Each safety scanner on a driverless truck hangs upside down under a steel roof and has to be levelled so that its beam stays parallel to the floor. Design the piece between the two; 900 a year are needed. The scanner weighs 170 g, is 50 mm square and has two M4 threads at x = ±16 on its centre line. From the same centre, M4 levelling screws come down from the roof at (-40, 0), (40, 0) and (14, 34), through rubber sleeves 6 mm long, squeezed to 5 mm, and take lock nuts 7 mm across flats underneath. The narrowest roof is 100 mm wide, and a wall stands 60 mm behind the centre. Indoors, dry, with vibration from travel.

Three screws define a plane, so a flat, stiff plate is enough: 4.76 mm S235, laser cut, with a zinc finish.

It is 98 mm wide and reaches 43 mm back. All three lock nuts then lie outside the 50 mm scanner body, where a spanner gets at them. The rear corners are cut away because only one screw stands there. About 6.8 mm of metal remains beside each outer hole.

The two scanner screws are countersunk from above. Their heads sit flush and leave the 5 mm gap to the roof free for the sleeves to be squeezed. The levelling holes are 4.5 mm, which lets the plate tilt a little on its screws.

CAD program (OpenSCAD, mm):

```openscad
// Scanner plate.

$fn = 96;

PL5 = 4.76;
CLEAR_4 = 4.5;  // clearance hole
SUNK_HEAD_4 = 8.96;  // ISO 10642
SCANNER = [50, 33];
SCANNER_SCREW_X = 16;
LEVELLING = [[-40, 0], [40, 0], [14, 34]];  // three screws, on rubber spacers
SIDES = [-1, 1];
CORNER_R = 6;
eps = 0.01;

side = LEVELLING[1][0] + 9;
front = -SCANNER[0] / 2 - 2;
rear = LEVELLING[2][1] + 9;

// The points of one half, followed by their mirror images.
function symmetric(half) =
    concat(half, [for (i = [len(half) - 1 : -1 : 0]) [-half[i][0], half[i][1]]]);

module outline(points, radius) {
    offset(r = radius)
        offset(delta = -radius)
            polygon(points);
}

// Round holes in a sketch.
module holes(points, diameter) {
    for (p = points)
        translate(p)
            circle(d = diameter);
}

// A 90 degree countersunk hole, down from the origin.
module countersink(clear, head, depth) {
    rotate_extrude()
        polygon([
            [0, -depth - eps],
            [clear / 2, -depth - eps],
            [clear / 2, -(head - clear) / 2],
            [head / 2 + eps, eps],
            [0, eps]
        ]);
}

module plate() {
    difference() {
        translate([0, 0, -PL5])
            linear_extrude(height = PL5)
                difference() {
                    outline(symmetric([[side, front], [side, 12], [SCANNER[0] / 2, rear]]), CORNER_R);
                    holes(LEVELLING, CLEAR_4);
                }
        for (s = SIDES)
            translate([s * SCANNER_SCREW_X, 0, 0])
                countersink(CLEAR_4, SUNK_HEAD_4, PL5);
    }
}

plate();
```
